Two halves of a clamp ring hold each hull joint of an underwater vehicle together; design the half, preferably one part for both sides. Measured from the joint plane and hull axis, each of the two flanges is 315 mm across and 12 mm thick at its 302 mm neck, and its back tapers 10°. The necks end at shoulders 26 mm either side of the plane, where the hull is 323.9 mm across. Notches 12.2 mm wide, with floors at radius 152 mm, lie 30° either side of the top. A 12 × 8 × 36 mm key carried by the clamp must engage one pair. Lifting bends the joint with 2.8 kN m; at depth the sea closes it. It works in sea water and may stand 3 mm proud of the hull. A year's vehicles take 144.

The flanges' 10° backs let a radial pull draw the joint shut. The band matches them and clears the flange rim and neck by 1.5 mm each, so only the flanks touch. Moving in by that 1.5 mm takes up 2 × 1.5 × tan 10° = 0.5 mm along the hull.

Bending gives at most M/πr² = 38 N/mm, which the flanks turn into 2 kN of hoop tension, or 1 kN for each of two M6 screws. These sit 19 mm either side of the middle. One end is tapped 16 mm deep and the other has clearance holes behind a 10 mm lug, so the same part turned over makes the other half. A 4 mm gap between halves leaves room to tighten.

It is 6061-T6, milled from a block and anodised. It is 51.2 mm wide to fit between the shoulders, with a slot for the key, and stands 2 mm proud.

The part in FreeCAD (millimetres):

```python
"""Half band."""

import FreeCAD as App
import Part
from FreeCAD import Vector
from math import radians, tan

PORT = Vector(1, 0, 0)
STARBOARD = Vector(-1, 0, 0)
SIDES = (-1, 1)
PITCH = {3: 0.5, 4: 0.7, 5: 0.8, 6: 1, 8: 1.25, 10: 1.5, 12: 1.75, 12.7: 1.27, 16: 1.5, 36: 1.5}
CLEARANCE = {3: 3.4, 4: 4.5, 5: 5.5, 6: 6.6, 8: 9, 12: 13}
PILOT_PAST_THREAD = 1.8  # pitches

HULL_WALL = 17
NECK_R = 151
FLANGE_ROOT = 12
FLANK_ANGLE = 10
KEY_CLOCK, KEY_SIZE, KEY_SEAT = 30, (12, 8, 36), 155.5  # DIN 6885 A key that clocks band and flanges


def flank(radius):
    return FLANGE_ROOT - (radius - NECK_R) * tan(radians(FLANK_ANGLE))


BAND_R, BAND_FOOT_R, BAND_BACK_R, BAND_HALF_WIDTH, BAND_GAP = 164, 152.5, 159, 25.6, 4  # it can draw in 1.5, which takes up 0.5 along the hull
BAND_SCREW_R, BAND_SCREW_Y, BAND_LUG, BAND_POCKET = 158.5, 19, 10, 10.5
BAND_SIDE = [(BAND_BACK_R, flank(BAND_BACK_R)), (BAND_FOOT_R, flank(BAND_FOOT_R)), (BAND_FOOT_R, BAND_HALF_WIDTH), (BAND_R, BAND_HALF_WIDTH)]
BAND = BAND_SIDE + [(r, -y) for r, y in reversed(BAND_SIDE)]
# kind, at, along, d, depth
BAND_THREADS = [("tap", Vector(-BAND_GAP / 2, s * BAND_SCREW_Y, -BAND_SCREW_R), STARBOARD, 6, 16) for s in SIDES]
BAND_BORES = [*BAND_THREADS,
              *[("drill", Vector(-BAND_GAP / 2, s * BAND_SCREW_Y, BAND_SCREW_R), STARBOARD, CLEARANCE[6], BAND_LUG + 1) for s in SIDES],
              *[("flat", Vector(-BAND_GAP / 2 - BAND_LUG - 52, s * BAND_SCREW_Y, BAND_SCREW_R), PORT, BAND_POCKET, 52) for s in SIDES]]


def tap_drill(d):
    return round((d - PITCH[d]) * 20) / 20


def drill(shape, bores):
    for kind, at, along, d, depth in bores:
        shape = shape.cut(Part.makeCylinder(d / 2, depth, at, along))
        if kind == "tap":
            pilot = depth + PILOT_PAST_THREAD * PITCH[d]
            shape = shape.cut(Part.makeCylinder(tap_drill(d) / 2, pilot, at, along))
    return shape


def slot(length, width, height, z):
    """A slot along Y, centred on the Z axis, that rises from z."""
    r = width / 2
    y = length / 2 - r
    edges = [
        Part.LineSegment(Vector(r, -y, z), Vector(r, y, z)).toShape(),
        Part.Arc(Vector(r, y, z), Vector(0, y + r, z), Vector(-r, y, z)).toShape(),
        Part.LineSegment(Vector(-r, y, z), Vector(-r, -y, z)).toShape(),
        Part.Arc(Vector(-r, -y, z), Vector(0, -y - r, z), Vector(r, -y, z)).toShape(),
    ]
    return Part.Face(Part.Wire(edges)).extrude(Vector(0, 0, height))


# half a turn, from -Z through -X to +Z
points = [Vector(0, y, -r) for r, y in BAND]
band = Part.Face(Part.makePolygon(points + points[:1])).revolve(Vector(0, 0, 0), Vector(0, 1, 0), 180)
band = band.cut(Part.makeBox(BAND_GAP, 2 * BAND_HALF_WIDTH + 2, 2 * BAND_R + 2,
                             Vector(-BAND_GAP / 2, -BAND_HALF_WIDTH - 1, -BAND_R - 1)))

key = slot(KEY_SIZE[2] + 0.1, KEY_SIZE[0] + 0.1, HULL_WALL, KEY_SEAT)
key.rotate(Vector(0, 0, 0), Vector(0, 1, 0), -KEY_CLOCK)
band = band.cut(key)

for s in SIDES:
    width = BAND_POCKET + 0.2
    pocket = Part.makeBox(50, width, HULL_WALL,
                          Vector(-BAND_GAP / 2 - BAND_LUG - 50, s * BAND_SCREW_Y - width / 2, BAND_SCREW_R))
    pocket = pocket.makeFillet(3.2, [e for e in pocket.Edges if e.BoundBox.ZLength > 1])
    band = band.cut(pocket)

band = drill(band, BAND_BORES)

result = band.removeSplitter()
Part.show(result)
```
